In a toy robot's gearbox, this part takes the motor's speed down and passes the drive on. All teeth are module 0.5, 20°.

- It runs free on a fixed 2 mm steel pin, between two faces 6.3 mm apart. Heights count from the lower face.
- Driven by the motor's 8-tooth pinion, 10.1 mm away, at heights 3.3 to 7.3 mm. Reduction 4:1.
- Drives a 36-tooth wheel, 11.6 mm away, at heights 1.0 to 3.4 mm; its own end play lets it shift 0.2 mm up or down. Reduction 3.6:1.
- Pinions in this train are shifted by +0.4 module and wheels by −0.4.
- The motor runs at 9,000 rpm and stalls at 1.85 mN m. When a child leans on the toy and pushes it, the 36-tooth wheel loads this part with up to 13 mN m.
- Greased once, then never serviced; it should run quietly.
- 400,000 a year.

The two ratios fix the teeth: 4 × 8 = 32 on the wheel and 36 / 3.6 = 10 on the pinion. Both are moulded as one piece, so no joint has to carry the torque between them.

Acetal runs on steel with little grease, and 2,250 rpm on a 2 mm pin is only 0.24 m/s. The bore is 2.12 mm, with a lead-in at each end.

The pinion is 3.8 mm long and covers the next wheel's full width; the wheel is 2.2 mm wide. Together they are 6.0 mm high, which leaves 0.3 mm of end play. At stall the pinion's teeth carry 1.85 × 4 / 2.5 = 3 N, and under a push 13 / 2.5 = 5.2 N. Over a 2.4 mm face, with a form factor of 0.25, the push gives about 17 MPa, well within acetal's strength.

The pinion's length also keeps two wheels apart. The 36-tooth wheel reaches under this part's wheel and can rise to 3.6 mm. With a 3.5 mm pinion this part's wheel could sink to 3.5 mm, and their sides would rub and make noise; with 3.8 mm they stay 0.2 mm apart. A 2.4 mm wheel would then leave only 0.1 mm of end play, so the wheel is 2.2 mm wide.

Both sides of the wheel are cored 0.6 mm deep between hub and rim. The even section shrinks evenly and keeps the teeth round.

The model, in FreeCAD:

```python
"""First gear."""

import math
import FreeCAD as App
import Part
from FreeCAD import Vector

UP = Vector(0, 0, 1)
MODULE = 0.5
SHIFT = 0.4
BACKLASH = 0.05
FIRST_Z = 32
CLUSTER_Z = 10
GEAR_W = 2.2
CLUSTER_W = 3.8  # holds the wheel clear of the next one, which reaches under it
PIN_RUN = 2.12


def polar(at, length, angle):
    return at[0] + length * math.cos(math.radians(angle)), at[1] + length * math.sin(math.radians(angle))


def profile(points):
    """A sketch of (radius, z), to be revolved about Z."""
    return Part.Face(Part.makePolygon([Vector(r, 0, z) for r, z in points + points[:1]]))


def turned(points):
    return profile(points).revolve(Vector(0, 0, 0), UP, 360)


def toothed(teeth, shift, z0=0):
    """The sketch of an involute spur gear of 20 degrees with a tooth on X; small pinions have short tips, and their wheels long ones."""
    pressure, pitch = math.radians(20), MODULE * teeth / 2
    base, root, tip = pitch * math.cos(pressure), pitch - MODULE * (1.25 - shift), pitch + MODULE * (shift + (0.85 if teeth < 12 else 1.15 if shift < 0 else 1))
    thick = (MODULE * (math.pi / 2 + 2 * shift * math.tan(pressure)) - BACKLASH) / (2 * pitch)
    involute = lambda angle: math.tan(angle) - angle
    half = lambda r: math.degrees(thick + involute(pressure) - involute(math.acos(min(base / r, 1))))
    start, edges = max(base, root), []
    middle = (start + tip) / 2
    for k in range(teeth):
        at = lambda r, way, n=k: Vector(*polar((0, 0), r, 360 * n / teeth + way * half(r)), z0)
        if start > root:
            edges.append(Part.LineSegment(at(root, -1), at(start, -1)).toShape())
        edges.append(Part.Arc(at(start, -1), at(middle, -1), at(tip, -1)).toShape())
        edges.append(Part.LineSegment(at(tip, -1), at(tip, 1)).toShape())
        edges.append(Part.Arc(at(tip, 1), at(middle, 1), at(start, 1)).toShape())
        if start > root:
            edges.append(Part.LineSegment(at(start, 1), at(root, 1)).toShape())
        edges.append(Part.LineSegment(at(root, 1), at(root, -1, k + 1)).toShape())
    return Part.Face(Part.Wire(edges))


def bore(d, z0, z1):
    """A straight hole with a lead-in at both ends."""
    r, lead = d / 2, 0.2
    return turned([(0, z0), (r + lead, z0), (r, z0 + lead), (r, z1 - lead), (r + lead, z1), (0, z1)])


def dish(teeth, z, way):
    """The ring that is cored out of a wheel's side between hub and rim."""
    rim = MODULE * teeth / 2 - 2.1
    return turned([(3.2, z), (rim, z), (rim - 0.2, z - way * 0.6), (3.4, z - way * 0.6)])


teeth = FIRST_Z

high = CLUSTER_W + GEAR_W
gear = toothed(CLUSTER_Z, SHIFT).extrude(UP * CLUSTER_W)
gear = gear.fuse(toothed(teeth, -SHIFT, CLUSTER_W).extrude(UP * GEAR_W)).removeSplitter()
for tool in (dish(teeth, high, 1), dish(teeth, CLUSTER_W, -1), bore(PIN_RUN, 0, high)):
    gear = gear.cut(tool)

result = gear
Part.show(result)
```
